A cylinder pushes a rock drill's aluminium feed beam forward. Its pin sits in two steel lugs below the beam; we need the piece that joins those lugs to the beam.

Datum: the pin's axis, at the beam's middle. The beam's flat underside is 94 mm above it. From 64 to 95 mm either side of the middle it has flanges 15 mm thick, which can take threads; the space above its middle is taken up. Nothing may stand out beyond 95 mm. The lugs are 15.9 mm thick, 46 mm apart, and reach from 105 mm ahead of the pin to 50 mm behind it.

The cylinder pushes up to 47 kN forward. The joint must come apart for service. Wet and dusty; 60 needed each year.

The lugs can't be welded to aluminium, so they are welded to a steel plate and the plate is bolted up. I cut it from 9.53 mm S355, 175 × 188 mm: 10 mm longer than the lugs at each end for the weld, and 1 mm inside the beam's edge.

The push acts 94 mm below the joint and tips the plate about its front edge: 47 kN × 0.094 m = 4.4 kNm. Threads in aluminium are the weak point, so I spread this over eight M12 bolts in four rows 45 mm apart. The rearmost row, 155 mm from the front edge, gets the most, about 8.4 kN per bolt, and each thread uses the flange's full 15 mm.

The bolts lie 77 mm from the middle, within those flanges. The holes are 13.5 mm, so the plate still goes on when the tapped holes are slightly off. Corners have 8 mm radii.

CAD program (CadQuery, mm):

```python
"""Extension base. x = y = 0 lies over the pin, at the beam's middle, and -x is forward; z = 0 is the face that the lugs are welded to, 85 mm above the pin's axis."""

import cadquery as cq

T10 = 9.53
CLEAR = {6: 6.6, 8: 9, 10: 11, 12: 13.5, 16: 17.5, 20: 22}  # ISO 273 medium

SIDES = (-1, 1)
LUG_FEET = [(x, s * 77) for x in (-95, -50, -5, 40) for s in SIDES]

result = (
    cq.Workplane("XY")
    .center((-115 + 60) / 2, 0)
    .rect(60 + 115, 2 * 94)
    .extrude(T10)
    .edges("|Z")
    .fillet(8)
    .cut(cq.Workplane("XY").pushPoints(LUG_FEET).circle(CLEAR[12] / 2).extrude(T10))
)
```
